A gauge head's plastic cover, with the magnets under it, is held by one nut that users undo for cleaning. Measured from a steel shoulder on the neck:

- Shoulder: 34 mm across, with two flats 18.4 mm apart.
- Neck: M18 × 1 male thread from 3 to 12 mm.
- Cover: top of its boss at 5.7 mm, boss 27 mm across, hole 22.5 mm.
- The nut must press the boss down by 0.2 mm and no more, and must stay tight although the plastic creeps.
- Tool: pin spanner with two 2 mm pins on a 22.5 mm circle.
- Tightened to 3 N m; 0 to 80 °C; visible and handled.
- Production is 2,000 a year.

Creep rules out a nut that clamps on plastic alone. This one has a sleeve, 5.5 mm long, that lands on the steel shoulder once the head has pressed the boss down by 0.2 mm. The torque then acts metal on metal, and the plastic only sees its own spring.

The sleeve is 22 mm outside, which passes the cover's hole with 0.25 mm a side and leaves 2 mm of wall round the thread. The thread runs the full 9 mm of the nut, and 6 mm of it engages. The sleeve overhangs the shoulder by 1.8 mm at each flat and lands on the rest.

The head is 27 mm, as the boss, and 3.5 mm thick. Its spanner holes are blind, 2 mm deep, with 1.15 mm of metal between them and the thread. They are 2.2 mm across, because 2 mm holes would leave the spanner's 2 mm pins no play, and anodising narrows them further.

Aluminium turns quickly from bar and is light; black anodising protects the surface that people touch.

CAD program (CadQuery, mm):

```python
"""Ring nut. The origin is under its head, 5.5 above the neck's shoulder.
SHOULDER_Z and CAP_Z count from the gauge head's lower face, BOSS_TOP from the cover's lower edge."""

import cadquery as cq

EDGE = 0.3
SHOULDER_Z = 51
THREAD_D = 18
CAP_Z = 16.5
BOSS_TOP = 40.2
NUT_D = 27
NUT_H = 3.5
SPANNER_D, SPANNER_CIRCLE = 2.2, 22.5  # the spanner's pins are 2, and anodising narrows the holes
SPANNER_DEPTH = 2
SLEEVE_D, DECK_SPRING = 22, 0.2  # the head presses the cover's boss down so far, then the sleeve seats on the shoulder
NUT_Z = CAP_Z + BOSS_TOP
SLEEVE_L = NUT_Z - DECK_SPRING - SHOULDER_Z

result = (
    cq.Workplane("XY")
    .circle(NUT_D / 2)
    .extrude(NUT_H)
    .edges("%CIRCLE")
    .chamfer(EDGE)
    .faces("<Z")
    .workplane()
    .circle(SLEEVE_D / 2)
    .extrude(SLEEVE_L)
    .faces(">Z")
    .workplane()
    .hole(THREAD_D)
    .polarArray(SPANNER_CIRCLE / 2, 0, 360, 2)
    .hole(SPANNER_D, SPANNER_DEPTH)
)
```
